Ash from a charcoal grate has to be caught and carried to the bin once the oven is cold. Design the tray that lies under the grate, in a box open at the rear.

All heights are from the box's floor, lengths from the inside of its front wall:
- two runners on the floor, 4 mm high, 85 mm either side of the middle, carry the tray;
- side guides stand 354 mm apart;
- a plate closes the rear at 156 mm, and comes out together with the grate before the tray is drawn;
- the grate's underside is at 31 mm. Its slots cover 310 mm across and reach from 28 to 134 mm;
- air enters through the rear plate, between 6 and 28 mm high, and must get to the grate: keep a passage of at least 3,500 mm² over the tray;
- hold at least 0.4 litre;
- fingers must be able to draw it out from the rear.

Glowing bits fall into it. 50,000 a year.

The tray has to be shallow, or it chokes the fire. With a 14 mm well its rim lies 18.6 mm above the floor, and 12.4 mm stays free below the grate. Across the width that is 12.4 x 352 = 4,360 mm² for air.

It is 352 mm wide, 1 mm clear of the guide on each side, and 142 mm long, which leaves 14 mm behind it for air to rise and for fingers. Nothing holds it forward, though: slid back against the plate, its rim leaves only the top 9.4 mm of the 22 mm high air inlet clear, so it has to be pushed up to the front wall before the grate goes in. A 9 mm rim runs all round; with the grate and plate out, a finger goes under it and the thumb on top. The trimmed edge there is bare 0.6 mm steel, and left sharp it can cut the fingers: it is deburred all round after trimming, with its corners rounded to 0.2 mm above and below. The well is 334 x 124 mm and holds about 0.57 litre. It lies under all the slots but for their last millimetre at the rear, where the rim catches what falls.

One draw from 0.6 mm stainless 430 makes it. The sheet has no seams for ash to leak through, and glowing bits can't burn off a coating that isn't there. Corners of R18 in the well, a 5 mm lip and a 2.5 mm root let the metal flow and leave nowhere for ash to cake.

The part in CadQuery (millimetres):

```python
"""Ash tray.

The origin is the middle of the rim's upper face, 18.6 mm above the box's floor
and 71 mm behind the inside of its front wall; z points up.
"""

import cadquery as cq

THIN = 0.6
SEAT_R = 18
SEAT_ROOT_R = 2.5
SEAT_LIP_R = 5
ASH_W, ASH_L, ASH_DEPTH, ASH_RIM = 352, 142, 14, 9
TRIM_R = 0.2
UP = (True, True, False)


def basin(deck, well, depth, below=0):
    """What lies under a deck with a drawn well: under its upper face, or under a face so far below."""
    pocket = (
        cq.Workplane("XY", origin=(0, 0, -depth - below))
        .box(well[0] + 2 * below, well[1] + 2 * below, depth + below, centered=UP)
        .edges("|Z")
        .fillet(SEAT_R + below)
        .faces("<Z")
        .edges()
        .fillet(SEAT_ROOT_R + below)
    )
    form = (
        cq.Workplane("XY", origin=(0, 0, -2 * depth))
        .box(*deck, 2 * depth - below, centered=UP)
        .cut(pocket)
    )
    lip = form.faces(">Z").val().innerWires()[0].Edges()
    return form.newObject(lip).fillet(SEAT_LIP_R - below)


ASH_WELL = (ASH_W - 2 * ASH_RIM, ASH_L - 2 * ASH_RIM)

tray = (
    basin((ASH_W, ASH_L), ASH_WELL, ASH_DEPTH)
    .cut(basin((ASH_W, ASH_L), ASH_WELL, ASH_DEPTH, THIN))
    .edges("|Z")
    .edges(">Z")
    .fillet(SEAT_R + ASH_RIM)
    # The trimmed edge is rounded for the fingers, above and below; the fillets run on round the corners
    .faces(">X")
    .edges("#Z")
    .fillet(TRIM_R)
)

result = tray
```
